This is the lower part of a drone's slide-in battery case. Pupils change the pack several times a lesson and must never reach the cell. 30,000 a year.

- **Cell:** a soft pouch, 20 x 30 x 7 mm, on 0.1 mm tape. It needs 0.6 mm above it to swell.
- **Bay:** 21.9 mm wide at its floor and 22.2 mm at 9.1 mm up, lower edges rounded to 1.8 mm. The pack goes in front end first and is 31.9 mm long.
- **Catch:** the bay's springy floor, 0.8 mm thick, has a window 14 mm across and 2.2 mm long, centred 15.7 mm behind the pack's front end. The floor ends 5.4 mm behind the window's middle, which leaves a strip 4.3 mm long to spring. Two ledges above the pack let it rise only 0.2 mm. The pack should let go at about 10 N.
- **Lid:** its underside is 8.3 mm above the bay's floor. Its lip hangs 0.9 mm, with its inner face 0.7 mm inside the outline. The outer face is 0.45 mm inside, but only 0.2 mm in the top 0.5 mm. The lip has a 4.2 mm gap at the middle of the front.

The cell leaves little for walls: 21.9 mm outside, less 20 mm of cell. I mould the tray in PA6 with sides of about 0.65 to 0.7 mm and a 0.6 mm floor. The outside has 1 degree of draft, which matches the bay and leaves about 0.15 mm a side. Round corners and lower edges help it find the way in.

The lid is welded on ultrasonically, so pupils cannot open it. The joint lies wholly within the wall, to keep the cell's room clear. A rebate leaves a 0.4 mm rim, and the lid's upper step overlaps it by 0.2 mm and melts in. The rebate is 1.3 mm deep, so 0.4 mm remains under the lip to catch flash. At the front it stops for 4 mm, which locates the lid and gives the gate a full wall.

Under the floor stands a detent, 5 mm wide and 0.6 mm high. Its front ramp is gentle for pushing in, its rear one steeper for holding.

CAD program (CadQuery, mm):

```python
"""Battery tray, drawn where it sits in the drone: the front is toward +y, and z points up. The bay's floor is at z = 2.9, the pack's front end at y = 13.1."""

import cadquery as cq

PACK_W, PACK_Y, PACK_WALL = 21.9, (-18.8, 13.1), 0.6
CELL = (20, 30, 7)
TAPE, SWELL = (16, 22, 0.1), 0.6                        # under the cell, and the room above it
PACK_FLOOR = 2.9
PACK_Z = (PACK_FLOOR, PACK_FLOOR + 2 * PACK_WALL + TAPE[2] + CELL[2] + SWELL)
PACK_R, PACK_CORNER, PACK_LEAN = 1.8, 2.1, (1, 0.6)     # the round edges lead it into the bay; draft outside and inside
WELD_WALL, WELD_RIM = 0.7, 0.4                          # the wall at the seam, and what its rebate leaves of it
WELD_LIP = 0.9
WELD_TRAP, WELD_KEY = 0.4, 4                            # the flash trap under the lip; the front wall stays whole over this width, which clocks the lid and takes the gate
DETENT_Y, DETENT_W, DETENT_H = -2.6, 5, 0.6
DETENT_WINDOW = (14, 2.2)                               # frees a strip of the belly, which springs
LID_Z = PACK_Z[1] - PACK_WALL


def pack_plan(inset):
    return (
        cq.Sketch()
        .push([(0, sum(PACK_Y) / 2)])
        .rect(PACK_W - 2 * inset, PACK_Y[1] - PACK_Y[0] - 2 * inset)
        .reset()
        .vertices()
        .fillet(PACK_CORNER - inset)
        .reset()
    )


def pack(wall=0, floor=0):
    """The tray's outside; with wall and floor, the room inside."""
    return (
        cq.Workplane("XY", origin=(0, 0, LID_Z))
        .placeSketch(pack_plan(wall))
        .extrude(PACK_Z[0] + floor - LID_Z, taper=PACK_LEAN[wall > 0])
        .faces("<Z")
        .edges()
        .fillet(PACK_R - floor)
    )


def make_battery_tray():
    # the rebate of the shear joint; its bottom is the flash trap
    rebate = (
        cq.Workplane("XY", origin=(0, 0, LID_Z))
        .placeSketch(
            pack_plan(WELD_RIM)
            .push([(0, PACK_Y[1])])
            .rect(WELD_KEY, 2 * WELD_WALL + 1, mode="s")
            .reset()
        )
        .extrude(-WELD_LIP - WELD_TRAP)
    )
    # the detent, ramped both ways
    detent = (
        cq.Workplane("YZ", origin=(0, DETENT_Y, PACK_Z[0]))
        .polyline([
            (-DETENT_WINDOW[1] / 2 + 0.05, 0),
            (-0.55, -DETENT_H),
            (-0.2, -DETENT_H),
            (DETENT_WINDOW[1] / 2 - 0.05, 0),
        ])
        .close()
        .extrude(DETENT_W / 2, both=True)
    )
    return pack().cut(pack(WELD_WALL, PACK_WALL)).cut(rebate).union(detent)


result = make_battery_tray()
```
